- Where it goes: a slot of 4.4 × 12 mm with round ends, through a 3.5 mm flange of a motor housing.
- What passes: one round loom, 3.4 mm across, and one lead of 1.6 mm. Where they lie along the slot is open.
- What it must do: keep water from passing round the leads into the electronics under the cover.
- The leads already carry their plugs when it is fitted.
- The housing may reach 70 °C; there is some gear grease nearby.
- Nothing moves, and there is no load but the leads' own spring.
- 1,600 a year.

To seal, the plug must be squeezed, so it is 0.3 mm larger than the slot each way: 4.7 × 12.3 mm. It is as thick as the flange, 3.5 mm, and ends flush on both sides. NBR stands the grease and 70 °C.

The two holes have the leads' own diameters, and the squeeze closes them. The loom lies 0.8 mm to one side of the middle and the small lead 3.8 mm to the other, which leaves 2.1 mm of rubber between them. Beside the loom the wall is 0.65 mm.

The shape is the same all the way through, so it is pressed in a simple mould. A plug wouldn't pass these holes, so the rubber is slit with a knife from edge to hole and put round the leads; the slot then holds the slits shut.

CAD program (CadQuery, mm):

```python
"""Loom grommet."""

import cadquery as cq

CUP_FLANGE_T = 3.5
LOOM_SLOT = (4.4, 12)
LOOM_Y = -0.8
SENSOR_LEAD_Y = 3.8
LOOM_D = 3.4
LEAD_D = 1.6
GROMMET_SQUEEZE = 0.3
slot = LOOM_SLOT
height = CUP_FLANGE_T
leads = [(LOOM_Y, LOOM_D), (SENSOR_LEAD_Y, LEAD_D)]

plug = (
    cq.Workplane("XY")
    .slot2D(slot[1] + GROMMET_SQUEEZE, slot[0] + GROMMET_SQUEEZE, 90)
    .extrude(height)
)
for y, d in leads:
    plug = plug.cut(cq.Workplane("XY").center(0, y).circle(d / 2).extrude(height))

result = plug
```
